- Joins a hanging robot arm to the foot of a vertical ram, and lets another arm be fitted later. 40 a year.
- Datum: the arm's first axis.
- Above: a welded foot plate, 480 square and 25 thick, tapped M16 at (±212, ±110) and (±110, ±212).
- Below: the arm's foot, 380 square and 22 thick, with clearance for M16 at (±160, ±160) and 12 mm dowel holes at (165, 110) and (-165, -110). Its cable duct stands out on one side to y = -205, 196 wide, with corners rounded to leave 191 at its end face.
- Everything is screwed from below. M16 heads are 24 across and must stay clear of the arm's foot.
- Load: 4,900 N hanging, with up to 1,960 N·m of tipping.
- The arm must hang square, and return to the same place after removal.

Two bolt patterns have to meet in one plate: the ram's outside, the arm's inside. The ram's screws at 212 leave their heads 10 clear of the arm's foot at 190 and 4 clear of its duct's corners, so the arm can go on after the adapter is tight.

The arm's flat seat comes from this piece, since a welded foot is never quite flat. I cut it from 25 mm S355 by laser and grind both faces, which leaves 24. That also gives the arm's M16 threads one and a half diameters.

Ground faces are only parallel, though. Screwed straight to the foot, the adapter takes on its tilt and bends into its hollows. So it must be shimmed at the ram's screws until its lower face is square to the ram's travel, before the dowel holes are reamed through into the foot.

Strength is easy. The arm turns, so the worst tipping is over a corner, with 0.453 m between opposite screws. One arm screw then pulls 1,960 / 0.453 + 4,900 / 4 = 5.6 kN, about 72 from the nearest ram screw. On a strip 100 wide that is 5,600 × 72 / (100 × 24² / 6) = 42 MPa.

Two 12 mm dowels place the adapter on the ram, at (212, -212) and (-150, 212). The unequal pattern means it only fits one way. The outline matches the foot, 480 square.

CAD program (CadQuery, mm):

```python
"""Arm adapter. The arm's first axis, J1, is at x = 664, y = 0; the underside, where the arm sits, lies on z = 0."""

import cadquery as cq

CLEAR = {3: 3.4, 4: 4.5, 5: 5.5, 6: 6.6, 8: 9, 10: 11, 12: 13.5, 16: 17.5, 20: 22}  # ISO 273
GUIDE_35_BLOCK_H = 55
BED = 4
GROUND = 24  # cut from 25 plate, and ground on both faces
BOOM_X = 275
PAD_BAR = 16
PAD_T = PAD_BAR + BED
CARRIAGE_X = BOOM_X + PAD_T + GUIDE_35_BLOCK_H
CARRIAGE_FACE = CARRIAGE_X + GROUND
RAM = 290
RAM_FACE = CARRIAGE_FACE + GUIDE_35_BLOCK_H + PAD_T
RAM_X = RAM_FACE + RAM / 2
ARM_X, ADAPTER, ADAPTER_BOLTS, ARM_BOLTS = RAM_X + 70, 480, 212, 160
ARM_DOWEL, ADAPTER_DOWELS, ARM_DOWELS = (12, 40), [(212, -212), (-150, 212)], [(110, 165), (-110, -165)]  # from the J1 axis; ARM_DOWELS as (y, x)


def grid(xs, ys):
    return [(x, y) for x in xs for y in ys]


def square(half_x, half_y=None):
    half_y = half_y or half_x
    return grid((-half_x, half_x), (-half_y, half_y))


ADAPTER_HOLES = [*square(ADAPTER_BOLTS, 110), *square(110, ADAPTER_BOLTS)]

result = (
    cq.Workplane("XY", origin=(ARM_X, 0, 0))
    .box(ADAPTER, ADAPTER, GROUND, centered=(True, True, False))
    .edges("|Z")
    .fillet(15)
    .faces(">Z")
    .workplane()
    .pushPoints(ADAPTER_HOLES)
    .hole(CLEAR[16])
    .pushPoints(square(ARM_BOLTS))
    .hole(16)
    .pushPoints(ADAPTER_DOWELS + [p[::-1] for p in ARM_DOWELS])
    .hole(ARM_DOWEL[0])
)
```
